A robot's elbow is open at the rear for fitting its motor and wiring, and this part closes it against dust and spray; it rides on the arm, so it should be light, and 400 a year are needed. Seen from behind, with y to the left and the elbow axis as z = 0, the housing's edge follows a 67 mm radius about y = 0, z = 155, slopes down at 26° to a wall at y = 114, and ends below at about z = 85. Six round metal stops, 8 mm across with M4 threads, stand 1 mm proud of the edge at (107, 93), (−60, 93), (107, 170), (0, 214), (−52, 184) and (−10, 92), and a foam seal 1.5 mm thick lies between them.

Nothing loads this cover but its own seal, so a flat laser-cut plate with the housing's outline is enough. In 3 mm 5052 its 213 cm² weigh about 0.17 kg; steel of that thickness would be 0.5 kg, carried at the end of the upper arm.

The six stops set the gap. The plate bears on metal under every screw, the foam is squeezed from 1.5 to 1 mm whatever the fitter's torque, and the screws stay tight because they don't clamp foam.

Sunk M4 heads keep the back smooth. Their 9 mm countersinks go 2.2 mm deep, which leaves 0.8 mm of the 3 mm plate under the head, right over the stop. The holes are 4.5 mm, the usual clearance for M4. That play doesn't take up the scatter of six threads, because a sunk head centres itself in its cone, and sits askew if it can't; so threads and countersinks must each lie within 0.1 mm of their places.

CAD program (build123d, mm):

```python
"""Elbow cover. Its x and y are the elbow's y and z; the rear face, with the countersinks, lies at z = 0."""

import math
from typing import NamedTuple
from build123d import *

ELBOW_RISE = 155
DRAFT = 1.2  # degrees, on the walls of sand castings
STOCK = 3
LEAD = 0.5
PITCH = {3: 0.5, 4: 0.7, 5: 0.8, 6: 1, 8: 1.25, 10: 1.5, 12: 1.75}
CLEAR = {3: 3.4, 4: 4.5, 5: 5.5, 6: 6.6, 8: 9, 10: 11, 12: 13.5}
SUNK_HEAD = 2.24  # ISO 10642: head diameter over thread diameter
BARREL_R = 67
ELBOW_FLOOR = 85
ELBOW_SIDE = 114
ROOF = 26
ELBOW_COVER_T = 3
ELBOW_SCREWS = [(107, 93), (-60, 93), (107, 170), (0, 214), (-52, 184), (-10, 92)]


class Holes(NamedTuple):
    """Holes that go down from a plane. thread: the tapped depth; bore: (diameter, depth) of a counterbore; sink: the diameter of a countersink; fine: the pitch, if not coarse."""
    name: str
    plane: Plane
    points: list
    d: float
    depth: float
    thread: float = 0
    bore: tuple = ()
    sink: float = 0
    reamed: bool = False
    above: float = 0
    flat: bool = False
    fine: float = 0

    @property
    def pitch(self):
        return self.fine or PITCH[self.d]


class Seat(NamedTuple):
    """A round recess below a plane. cored: the hole that is there before; above: metal over the plane that goes with it."""
    name: str
    plane: Plane
    d: float
    depth: float
    cored: float = 0
    lead: float = LEAD
    above: float = 0


class Flat(NamedTuple):
    """A face that is cut down to a plane, inside an outline."""
    name: str
    plane: Plane
    outline: Sketch
    above: float = STOCK
    island: float = 0


def polar(r, angle):
    return r * math.cos(math.radians(angle)), r * math.sin(math.radians(angle))


def flipped(plane):
    return Plane(plane.origin, plane.x_dir, -plane.z_dir)


def level(z, x=0, y=0):
    return Plane((x, y, z))


def behind(plane, points):
    """The same plane and points, seen from the other side."""
    return flipped(plane), [(u, -v) for u, v in points]


def polygon(points, r=0):
    with BuildSketch() as s:
        area = sum(a[0] * b[1] - b[0] * a[1] for a, b in zip(points, [*points[1:], points[0]]))
        Polygon(*(points if area > 0 else points[::-1]), align=None)
        if r:
            fillet(s.vertices(), r)
    return s.sketch


def prism(sketch, plane, height, draft=0, mode=Mode.ADD):
    """Extrudes a sketch from a plane; draft narrows it as it goes."""
    placed = plane * sketch if height > 0 else flipped(plane) * sketch.mirror(Plane.XZ)
    way = plane.z_dir * (1 if height > 0 else -1)
    faces = [f if f.normal_at().dot(way) > 0 else -f for f in placed.faces()]
    extrude(faces, abs(height), dir=way, taper=draft, mode=mode)


def spindle(profile, plane=Plane.XY, mode=Mode.ADD):
    """Revolves an (r, z) outline about a plane's normal."""
    revolve(Plane(plane.origin, plane.x_dir, -plane.y_dir) * polygon(profile), Axis(plane.origin, plane.z_dir), mode=mode)


def machine(features):
    """Takes holes, seats and flats off the part that is being built."""
    for f in features:
        if isinstance(f, Flat):
            with BuildSketch() as s:
                add(f.outline)
                if f.island:
                    Circle(f.island / 2, mode=Mode.SUBTRACT)
            prism(s.sketch, f.plane, f.above + 1, mode=Mode.SUBTRACT)
        elif isinstance(f, Seat):
            r, top = f.d / 2, f.above + 0.01
            mouth = [(r, -f.lead), (r + f.lead, 0), (r + f.lead, top)] if f.lead else [(r, top)]
            spindle([(0, -f.depth), (r, -f.depth), *mouth, (0, top)], f.plane, Mode.SUBTRACT)
        else:
            r, top = f.d / 2, f.above + 0.01
            mouth = [(r, top)]
            if f.bore:
                mouth = [(r, -f.bore[1]), (f.bore[0] / 2, -f.bore[1]), (f.bore[0] / 2, top)]
            if f.sink:
                mouth = [(r, r - f.sink / 2), (f.sink / 2, 0), (f.sink / 2, top)]
            foot = [(r, -f.depth)]
            if f.thread and f.depth > f.thread + 3 * f.pitch:
                core = (f.d - f.pitch) / 2
                foot = [(core, -f.depth), (core, -f.thread), (r, -f.thread)]
            with BuildPart() as hole:
                spindle([(0, -f.depth), *foot, *mouth, (0, top)])
            add([f.plane.location * Pos(*p) * hole.part for p in f.points], mode=Mode.SUBTRACT)


def elbow_outline(inset=0):
    """The housing's edge: the round part, the slope and the wall; inset moves it inward."""
    r, wall, lean = BARREL_R - inset, ELBOW_SIDE - inset, math.tan(math.radians(DRAFT))
    ridge = polar(r, 90 - ROOF)
    eaves = ELBOW_RISE + ridge[1] - (wall - ridge[0]) * math.tan(math.radians(ROOF))
    with BuildSketch() as s:
        with BuildLine():
            RadiusArc((-r, ELBOW_RISE), (ridge[0], ELBOW_RISE + ridge[1]), r)
            Polyline((ridge[0], ELBOW_RISE + ridge[1]), (wall, eaves), (wall, ELBOW_FLOOR + inset + lean * wall), (0, ELBOW_FLOOR + inset), (-r, ELBOW_FLOOR + inset + lean * r), (-r, ELBOW_RISE))
        make_face()
        fillet(s.vertices().group_by(Axis.X)[-1], 3)
    return s.sketch


ELBOW_COVER_SINKS = Holes("screws", *behind(level(0), ELBOW_SCREWS), CLEAR[4], ELBOW_COVER_T, sink=4 * SUNK_HEAD)
outline = elbow_outline()
thickness = ELBOW_COVER_T
features = [ELBOW_COVER_SINKS]

with BuildPart() as p:
    prism(outline, Plane.XY, thickness)
    machine(features)

result = p.part
```
